All electronics of a tracked robot are to be built up on the bench and lowered into its hull as one unit. Design the carrier.

- Datum: the middle of the carrier on the hull floor. M4 studs stand at x = ±151 mm, y = ±100 mm.
- Room: 380 mm across, 310 mm lengthwise. At y = -25 mm, 42 mm above the floor, an M12 bolt end stands 22.5 mm in from each side, which leaves 335 mm between them.
- Controller board: 160 × 110 mm, M3 holes at 150 × 100 mm. A soft pad under it, squeezed to 8 mm, must lead its heat into the carrier.
- Seven cased units, width × length: 70 × 90, 45 × 50, 30 × 70, 26 × 70, 45 × 60, 30 × 48 and 40 × 40 mm. Each has two M3 threads beneath, 8 mm in from its ends. Together they weigh 0.63 kg.
- Some water may reach the floor.
- The robot drives over sills and gravel.
- Quantity: one a year.

The units are screwed from below, so the carrier needs room for screw heads under it, and the electronics should stay off a floor that may be wet. A top-hat section gives both: 2 mm 5052 sheet, laser cut, with four bends. The deck's underside is 14 mm above the floor, and an M3 head takes 3 mm of that. The upright webs also stiffen the deck against jolts.

The deck is 270 mm wide and 240 mm long. The board and the largest unit share one end; the other six fill the rest. Feet 26 mm wide reach out to the studs through 4.5 mm holes. Across the feet the carrier measures 322 mm, so it passes the two bolt ends with 6.5 mm to spare on each side.

Four 4.2 mm holes take press-in standoffs. They are 10 mm long from the deck's underside, which leaves 8 mm between deck and board for the heat pad. Aluminium spreads that heat. The tray stays uncoated, so no paint lies between pad and metal.

The model, in FreeCAD:

```python
"""Tray, in the robot's frame: the brief's datum lies at (0, -100, 47)."""

import FreeCAD as App
import Part
from FreeCAD import Vector

SKIN_T = 3
FLOOR_Z = 44
TIGHT_R = 2
DECK_Z, TRAY_T, TRAY_Y, TRAY_W, TRAY_SPAN, TRAY_FOOT = 61, 2, -100, 240, 270, 26
BOARD_AT = (-45, -150)
BOARD_HOLES = (150, 100)
STANDOFF_D = 4.2
UNITS = {"driver": ((85, -150), (70, 90, 32)), "contactor": ((95, -30), (45, 50, 50)), "fuse": ((40, -30), (30, 70, 25)),
         "video": ((-30, -30), (45, 60, 20)), "radio": ((-95, -30), (30, 48, 15)), "branch": ((85, -80), (40, 40, 25)),
         "clamp": ((9, -30), (26, 70, 25))}  # place and size
CLEAR = {3: 3.4, 4: 4.5, 5: 5.5, 6: 6.6, 8: 9, 12: 13}


def near(shape, points):
    """The edges along y whose middles lie at the given (x, z) points."""
    middles = [Vector(x, TRAY_Y, z) for x, z in points]
    return [e for e in shape.Edges if any(e.CenterOfMass.distanceToPoint(m) < 0.01 for m in middles)]


def hat(span, foot, foot_z, crown_z):
    """One face of a top-hat section."""
    half = [(span / 2, crown_z), (span / 2, foot_z), (span / 2 + foot, foot_z)]
    return [(-x, z) for x, z in half[::-1]] + half


FLOOR_TOP = FLOOR_Z + SKIN_T
TRAY_SCREWS = [(x * (TRAY_SPAN / 2 + 16), TRAY_Y + y * (TRAY_W / 2 - 20)) for x in (-1, 1) for y in (-1, 1)]
STANDOFFS = [(BOARD_AT[0] + x * BOARD_HOLES[0] / 2, BOARD_AT[1] + y * BOARD_HOLES[1] / 2) for x in (-1, 1) for y in (-1, 1)]
UNIT_SCREWS = [(x, y + way * (size[1] / 2 - 8)) for (x, y), size in UNITS.values() for way in (-1, 1)]
TRAY_LINE = hat(TRAY_SPAN, TRAY_FOOT, FLOOR_TOP, DECK_Z)
TOP_LINE = hat(TRAY_SPAN + 2 * TRAY_T, TRAY_FOOT - TRAY_T, FLOOR_TOP + TRAY_T, DECK_Z + TRAY_T)

section = [Vector(x, TRAY_Y - TRAY_W / 2, z) for x, z in TRAY_LINE + TOP_LINE[::-1]]
tray = Part.Face(Part.makePolygon(section + section[:1])).extrude(Vector(0, TRAY_W, 0))

# Inside and outside of the bends
inside = [TRAY_LINE[2], TRAY_LINE[3], TOP_LINE[1], TOP_LINE[4]]
outside = [TRAY_LINE[1], TRAY_LINE[4], TOP_LINE[2], TOP_LINE[3]]
tray = tray.makeFillet(TIGHT_R, near(tray, inside))
tray = tray.makeFillet(TIGHT_R + TRAY_T, near(tray, outside))

drills = []
for holes, d in ((TRAY_SCREWS, CLEAR[4]), (UNIT_SCREWS, CLEAR[3]), (STANDOFFS, STANDOFF_D)):
    for x, y in holes:
        drills.append(Part.makeCylinder(d / 2, DECK_Z + TRAY_T - FLOOR_TOP + 2, Vector(x, y, FLOOR_TOP - 1)))

result = tray.cut(drills)
Part.show(result)
```
